A painting robot hangs from one side of this 2,400 mm beam and runs along it; 150 are needed a year, for a booth with solvent vapour. Measured from one end and from the middle of the section, two columns hold its back by M12 bolts at 150, 240 and 330 mm from each end, 90 mm above and below the middle. Its front carries a welded guide plate from 199 below to 179 above the middle, its top a welded cable tray with two M8 screws 905 mm along, 87 behind and 93 in front of the middle, and its underside a duct on M6 screws at 60, 1,200 and 2,340 mm, 11 behind and 45 in front; an M8 earth screw goes into the back at 450 mm, at mid-height. A 10 mm plate is welded on each end. The stretched robot brings 7.4 kN and twists the beam by about 8 kN m, and between the columns it should turn less than 0.2 mrad.

Twist decides the section, so it has to be closed. I take a hollow section 300 wide and 360 high with a 12 mm wall and 55 mm corners. Its torsion constant is 4 x 98,000² x 12/1,190 = 3.9 x 10^8 mm4. With the robot midway, each half takes 4 kN m over 960 mm and turns 0.12 mrad, inside the limit.

The wall also suits the bolts: an M12 thread straight through it engages 12 mm, one diameter, so the columns need no nuts inside a closed beam. All other screws are tapped through the wall in the same way.

S355 welds well to the guide plate and tray. The section is not a stock size: with this wall, stock corners reach at most 3.6 walls, or 43 mm. So two channels are bent from 12 mm plate and butt-welded through the full wall along the top and the underside, 17 mm in front of the middle, where the seams run 28 mm or more from the middle of every hole. Both seams are ground flush for the tray and the duct. The piece is sawn to 2,400 mm, its end edges are broken by 0.2 mm, and it is drilled and tapped. Paint follows after welding.

The part in CadQuery (millimetres):

```python
"""Rail beam. It lies along y, with its front toward +x and its top toward +z.
The end that lengths are measured from is at y = -710, the middle of the section at x = -740, z = -108."""

import cadquery as cq


def grid(us, vs):
    return [(u, v) for u in us for v in vs]


EDGE_BREAK = 0.2  # on cut edges that a hand meets; sheet and sawn pieces are too large to tumble and are brushed at the bench
RAIL_START, RAIL_LENGTH = -710, 2400  # one module
RAIL_END = RAIL_START + RAIL_LENGTH
BEAM_AT, BEAM_W, BEAM_H, BEAM_WALL, BEAM_R = (-740, -108), 300, 360, 12, 55
BEAM_TOP, BEAM_BOTTOM, BEAM_FACE = BEAM_AT[1] + BEAM_H / 2, BEAM_AT[1] - BEAM_H / 2, BEAM_AT[0] + BEAM_W / 2
DUCT_SPOTS = grid((-751, -695), (RAIL_START + 60, RAIL_START + RAIL_LENGTH / 2, RAIL_END - 60))
CHAIN_X = -737
CHAIN_FIXED = 270
CHAIN_SPOTS = grid((CHAIN_X - 90, CHAIN_X + 90), [CHAIN_FIXED - 75])
COLUMN_SPOTS = grid([y for k in (150, 240, 330) for y in (RAIL_START + k, RAIL_END - k)], (BEAM_AT[1] - 90, BEAM_AT[1] + 90))  # for the booth's columns
EARTH_SPOT = (RAIL_START + 450, BEAM_AT[1])

middle = (BEAM_AT[0], RAIL_START + RAIL_LENGTH / 2, BEAM_AT[1])
bore = (
    cq.Workplane("XY", origin=middle)
    .box(BEAM_W - 2 * BEAM_WALL, RAIL_LENGTH, BEAM_H - 2 * BEAM_WALL)
    .edges("|Y").fillet(BEAM_R - BEAM_WALL)
)
beam = (
    cq.Workplane("XY", origin=middle)
    .box(BEAM_W, RAIL_LENGTH, BEAM_H)
    .edges("|Y").fillet(BEAM_R)
    .cut(bore)
    .faces("<Y or >Y").edges().chamfer(EDGE_BREAK)
)

# Tapped holes through the wall, at the thread's full diameter
bottom = cq.Workplane("XY", origin=(0, 0, BEAM_BOTTOM))
top = cq.Workplane("XY", origin=(0, 0, BEAM_TOP))
back = cq.Workplane("YZ", origin=(BEAM_FACE - BEAM_W, 0, 0))

beam = (
    beam
    .cut(bottom.pushPoints(DUCT_SPOTS).circle(6 / 2).extrude(BEAM_WALL + 2))
    .cut(top.pushPoints(CHAIN_SPOTS).circle(8 / 2).extrude(-(BEAM_WALL + 3)))
    .cut(back.pushPoints(COLUMN_SPOTS).circle(12 / 2).extrude(BEAM_WALL + 4))
    .cut(back.pushPoints([EARTH_SPOT]).circle(8 / 2).extrude(BEAM_WALL + 3))
)

result = beam
```
